Apples ride over a drum and down into a bin in the pockets of a wave belt. A steel hood keeps them in, and it needs a lining that doesn't bruise them.

Take the drum's axis as datum. The hood's inner face starts 120 before the axis, 200 above it. It bends round the axis at a 200 radius and then runs straight down, 200 behind the axis, to 730 below it. It is 472 wide. The belt's surface passes about 62 from the axis, and its waves stand 55 higher. Apples of 80, 85 and 90 mm stand 101, 110 and 117 above the belt. The hood can be shifted 10 forward or back to suit the crop.

Fruit slides and rolls on the lining all day, often wet. We build 40 hoods a year.

The lining should just meet the largest apples at the middle setting. With 25 of soft foam, its face lies 175 from the axis and so 113 from the belt. A 90 mm apple presses in by 4, while an 80 mm one has 12 to spare until the hood is moved in. The wave crests still pass 58 away.

I cut the pad flat from 25 mm sheet and glue it into the hood. Bent to the 200 radius, the foam is stretched or squeezed by only 12.5 / 187.5 = 7% at its faces, so it needs no moulded curve. The sheet's slick skin faces the fruit, so apples slide and don't drag.

It is 464 wide, 4 short of the hood at each side, and follows the hood's full length in one piece. No joint crosses the fruit's path.

The part in CadQuery (millimetres):

```python
"""Hood pad.

It is drawn where it sits in the machine: the drum's axis runs along X at Y 3850, Z 1910, with Y to the rear and Z up.
"""

import cadquery as cq

WHEELBASE = 2600
BIN_Y = WHEELBASE + 1250
TOP_DRUM = (BIN_Y, 1910)
FILLER_DRUM = (BIN_Y, 1100)
DRUM_HALF = 232
HOOD_REACH = 200
HOOD_FOAM = 25
HOOD_MOUTH = 120
HOOD_END = FILLER_DRUM[1] + 80


def hood_section(reach, thickness):
    """Over the top drum and down the filler, with its inner face so far from the drums' axes."""
    y, z = TOP_DRUM
    outer = reach + thickness
    return (
        cq.Workplane("YZ")
        .moveTo(y - HOOD_MOUTH, z + reach)
        .lineTo(y, z + reach)
        .tangentArcPoint((y + reach, z), relative=False)
        .lineTo(y + reach, HOOD_END)
        .lineTo(y + outer, HOOD_END)
        .lineTo(y + outer, z)
        .tangentArcPoint((y, z + outer), relative=False)
        .lineTo(y - HOOD_MOUTH, z + outer)
        .close()
    )


# Its soft foam has a slick skin toward the fruit
result = hood_section(HOOD_REACH - HOOD_FOAM, HOOD_FOAM).extrude(DRUM_HALF, both=True)
```
